- The plate closes the planet cage of a joint's output carrier and supports the free ends of three planet pins.
- Pins: 6 mm, on a 30 mm circle at 0, 120 and 240 degrees. Each carries 800 N at peak, at the middle of a planet halfway between carrier and plate.
- Carrier: three posts whose ends lie in one plane (the datum), centred at 60, 180 and 300 degrees. Each has an M3 thread on a 31 mm circle, 8 degrees before its middle. Beside the thread, each post is solid from 15 to 20 mm radius, as far as 21 degrees past its middle.
- Behind the plate, another carrier turns 3.0 mm from the datum.
- A sun gear 13 mm across turns in the centre.
- The ring gear around it leaves 47 mm, and the housing's web, which begins 2.4 mm behind the datum, leaves 41 mm.
- Greased. One for each of 1,500 actuators a year.

Held at one end only, the pins would tilt under 800 N and load the planets' teeth at one edge. The plate takes about half, 400 N a pin, or 400 / (6 × 2.1) = 32 MPa in its holes, between the chamfers.

Three times 400 N at 15 mm is 18 N m, which must pass into the posts. Three 2.5 mm dowels carry it, at 364 N or 69 MPa each, so the M3 screws only clamp. That bearing stress suits 7075.

The plate is 2.5 mm thick, which leaves 0.5 mm to the part turning behind it, so the screws are countersunk.

All six pins and dowels are press fits, and holes reamed apart wouldn't line up. The turned plate is therefore screwed to its carrier, and the six holes are drilled and reamed through both. One dowel stands 2 degrees out of step, so the plate goes back only as it was reamed.

The part in CadQuery (millimetres):

```python
"""Carrier plate. The datum, where the posts end, is at z = 34.9 (POST_END_Z); +z points from the plate into the carrier."""

import math
import cadquery as cq

PRESS = 0.02  # on the diameter
EDGE = 0.2
CLEARANCE = {1.6: 1.8, 2: 2.2, 2.5: 2.9, 3: 3.4}
SINK = {2: 3.8, 3: 6.7}  # countersinks: M2 for small heads, M3 for ISO 10642
POST_SCREWS = (31, 3, 52)  # M3
POST_DOWELS = (33, 3, 72, 2)  # the last is 2 degrees out of step, so that the carrier plate fits only as it was reamed
NEEDLE_CUP = (6, 10, 8)
MODULE = 0.5
SUN_TEETH = 24
PLANET2_TEETH = 36
PLANETS = 3
PINS2 = (MODULE * (SUN_TEETH + PLANET2_TEETH), PLANETS, 0)
PIN2, POST_DOWEL = (6, 16), (2.5, 10)  # ISO 8734
PIN2_SEAT_D, POST_DOWEL_SEAT_D = (d - PRESS for d, _ in (PIN2, POST_DOWEL))
WASHER_T, END_PLAY = 0.2, 0.2
PLANET2_WIDTH = NEEDLE_CUP[2]
CARRIER2_Z = 43.5  # floor of the planets' pockets
POST_END_Z = CARRIER2_Z - PLANET2_WIDTH - 2 * WASHER_T - END_PLAY
CAGE_D = 40
PLATE_ID, PLATE_T = 15, 2.5
PIN2_Z = POST_END_Z - PLATE_T


def angles(circle):
    """Even steps round a hole circle; a fourth number sets the last hole so far out of step."""
    _, count, first, skew = (*circle, 0)[:4]
    return [first + k * 360 / count + skew * (k == count - 1) for k in range(count)]


def places(circle, rear=False):
    """The places round a hole circle; on a rear face, which looks toward -z, the local y is reversed."""
    r, side = circle[0] / 2, -1 if rear else 1
    return [(r * math.cos(math.radians(a)), side * r * math.sin(math.radians(a))) for a in angles(circle)]


plate = (
    cq.Workplane("XY", origin=(0, 0, PIN2_Z))
    .circle(CAGE_D / 2)
    .circle(PLATE_ID / 2)
    .extrude(PLATE_T)
    .edges("%CIRCLE")
    .chamfer(EDGE)
)
plate = (
    plate.faces(">Z")
    .workplane(origin=(0, 0, POST_END_Z))
    .pushPoints(places(PINS2))
    .cskHole(PIN2_SEAT_D, PIN2_SEAT_D + 2 * EDGE, 90)
)
plate = (
    plate.faces(">Z")
    .workplane(origin=(0, 0, POST_END_Z))
    .pushPoints(places(POST_DOWELS))
    .cskHole(POST_DOWEL_SEAT_D, POST_DOWEL_SEAT_D + 2 * EDGE, 90)
)
plate = (
    plate.faces("<Z")
    .workplane(origin=(0, 0, PIN2_Z))
    .pushPoints(places(POST_SCREWS, rear=True))
    .cskHole(CLEARANCE[3], SINK[3], 90)
)

result = plate
```
